Design the right-hand long member of a welded base frame for a standing exhibition figure; 40 a year. The frame measures 1,300 x 720 mm outside and lies on the floor, indoors or out. Its front and rear members are tubes 38.1 mm wide and 60.3 mm high, and a cross member of the same section butts against your inner face at mid length.

Taking mid length as zero, a foot plate of 100 x 70 mm is welded on top, 90 mm toward the front. A 12 mm cable enters through the rear face of the frame at your corner, runs along inside you and turns up through the foot plate. A steel bush, 23.8 mm outside, lines that passage and reaches down through your top wall.

On an uneven floor only the corners may touch, with up to 1.3 kN on the foot. Keep stress under 141 MPa. Rain will get in.

The end members already set the outside, so I use the same 38.1 x 60.3 mm tube in mild steel, with a 3 mm wall, sawn and welded. Both ends are mitred at 45°. That keeps the full 1,300 mm outside, and at the rear corner it leaves the two bores open to each other, so the cable passes straight in.

The bush needs a hole in the top wall, 90 mm ahead of the middle; 25 mm clears its 23.8 mm. That is also where bending peaks: 1.3 kN on a span of 1.26 m gives 402 N m. With the hole taken out of the top wall, the section modulus is about 5,260 mm³, so the stress is 76 MPa even without counting the foot plate. That is little more than half of what is allowed.

A 6 mm hole in the underside, 315 mm ahead of the middle, drains the rain. The outside is painted black after welding.

CAD program (OpenSCAD, mm):

```openscad
/* Right rail. The origin is on the tube's axis, at the middle of the front mitre: x runs to the rear, y to the outside of the frame, z up. Mid length is at x = 630.95. */

$fn = 96;

BASE_LENGTH = 1300;
RAIL = [38.1, 60.325, 3];  // tubes: width, height, wall
LEG_X = -90;
TUBE_CORNER = 1.5;  // corner radius of a tube, in walls
CABLE_HOLE = 25;
VENT_HOLE = 6;

width = RAIL[0];
height = RAIL[1];
wall = RAIL[2];
RAIL_X = (BASE_LENGTH - width) / 2;
length = 2 * RAIL_X;
eps = 0.1;

module rounded_rectangle(width, height, radius) {
    offset(r = radius)
        square([width - 2 * radius, height - 2 * radius], center = true);
}

module tube() {
    rotate([90, 0, 90])
        translate([0, 0, -height])
            linear_extrude(length + 2 * height)
                difference() {
                    rounded_rectangle(width, height, TUBE_CORNER * wall);
                    rounded_rectangle(width - 2 * wall, height - 2 * wall, (TUBE_CORNER - 1) * wall);
                }
}

// the space between the two mitres, longer on the outside of the frame
module mitres() {
    linear_extrude(2 * height, center = true)
        polygon([
            [width, -width],
            [length - width, -width],
            [length + width, width],
            [-width, width]
        ]);
}

difference() {
    intersection() {
        tube();
        mitres();
    }
    translate([RAIL_X + LEG_X, 0, height / 2 - 12])
        cylinder(d = CABLE_HOLE, h = 12 + eps);
    translate([RAIL_X / 2, 0, -height / 2 - eps])
        cylinder(d = VENT_HOLE, h = 8 + eps);
}
```
